A bench test hand wears a rehabilitation glove. Its rubber fingers need firm tips on the middle and ring fingers. Distances run from the joint face toward the free end.

- The finger ends in a rubber tenon, 13.2 x 6.2 mm and 8 mm long. Its last 4 mm swell to 14.6 x 7.6 mm, with a 1.6 mm chamfer round the end. The tip must go on and come off by hand.
- A cloth sleeve with a bore of 20 x 11 mm, corners of radius 4, covers the first 18 mm and must not creep.
- A 0.1 kg load hangs from the palm side, 20 mm from the joint face.
- An actuator's nose slides along the back and presses with up to 6 N.
- The end is bare, and people touch it.
- 20 a year, for indoor use.

Twenty tips a year with an undercut socket suit sintered PA12. It needs no mould, and the powder leaves through the socket's mouth.

The socket is 13 x 6 mm, so it squeezes the tenon by 0.2 mm. From 4 mm in, it widens to 14.6 x 7.6 mm for the swollen end to snap into. The groove runs 0.5 mm past the tenon, so the joint faces can close. At least 1.7 mm of wall stays round it, and a 0.5 mm chamfer at the mouth leads the rubber in.

Outside, the section is 20.04 x 11.04 mm, just over the sleeve's bore. That alone would stretch the cloth by only 0.13 mm in a girth of 55 mm, less than the scatter of sintering, and the sleeve could creep. So the sleeve's designer is asked to sew it to a girth of 50 mm over these 18 mm: the tip then stretches it by a tenth, and it grips. Until it is sewn so, the sleeve can creep. A tip 0.9 mm larger on each side would stretch the wider sleeve as much, but would lift the cloth into the path of the actuator's nose. The tip is 25 mm long, which leaves 5 mm beyond the load. Above the socket it is solid, so the nose presses on firm material. The end is rounded to 2 mm for the hands that touch it.

CAD program (CadQuery, mm):

```python
"""Fingertip. The joint face lies at z = 46, and the free end points to +z."""

import cadquery as cq

TIP_ENDS = {"Thumb tip": 70, "Index tip": 79, "Fingertip": 71, "Little tip": 66}
FINGER_W, FINGER_T, FINGER_R = 20, 11, 4
TIP_START = 46
TENON_W = 13
TENON_T = 6
TENON_R = 2
TENON_L = 8
BEAD, BEAD_L = 0.8, 4  # the bead that snaps a tenon into its socket
TIP_EDGE = 2
LEAD_IN = 0.5
TIP_GRIP = 0.02  # how far each side stands over 20 x 11; the grip must come from the sleeve, once it is sewn to a girth of 50


def finger_section(grow=0.0):
    return (
        cq.Sketch()
        .rect(FINGER_W + 2 * grow, FINGER_T + 2 * grow)
        .vertices()
        .fillet(FINGER_R + grow)
    )


def tenon_socket():
    """From its mouth at z = 0 upward, with a groove for the bead at its floor."""
    socket = cq.Workplane("XY").rect(TENON_W, TENON_T).extrude(TENON_L).edges("|Z").fillet(TENON_R)
    groove = (
        cq.Workplane("XY")
        .workplane(offset=TENON_L - BEAD_L)
        .rect(TENON_W + 2 * BEAD, TENON_T + 2 * BEAD)
        .extrude(BEAD_L + LEAD_IN)
        .edges("|Z")
        .fillet(TENON_R + BEAD)
    )
    return socket.union(groove)


end = TIP_ENDS["Fingertip"]

mouth_edges = cq.selectors.BoxSelector(
    (-TENON_W / 2 - 0.1, -TENON_T / 2 - 0.1, TIP_START - 0.1),
    (TENON_W / 2 + 0.1, TENON_T / 2 + 0.1, TIP_START + 0.1),
    boundingbox=True,
)

result = (
    cq.Workplane("XY")
    .workplane(offset=TIP_START)
    .placeSketch(finger_section(TIP_GRIP))
    .extrude(end - TIP_START)
    .faces(">Z")
    .edges()
    .fillet(TIP_EDGE)
    .cut(tenon_socket().translate((0, 0, TIP_START)))
    .edges(mouth_edges)
    .chamfer(LEAD_IN)
)
```
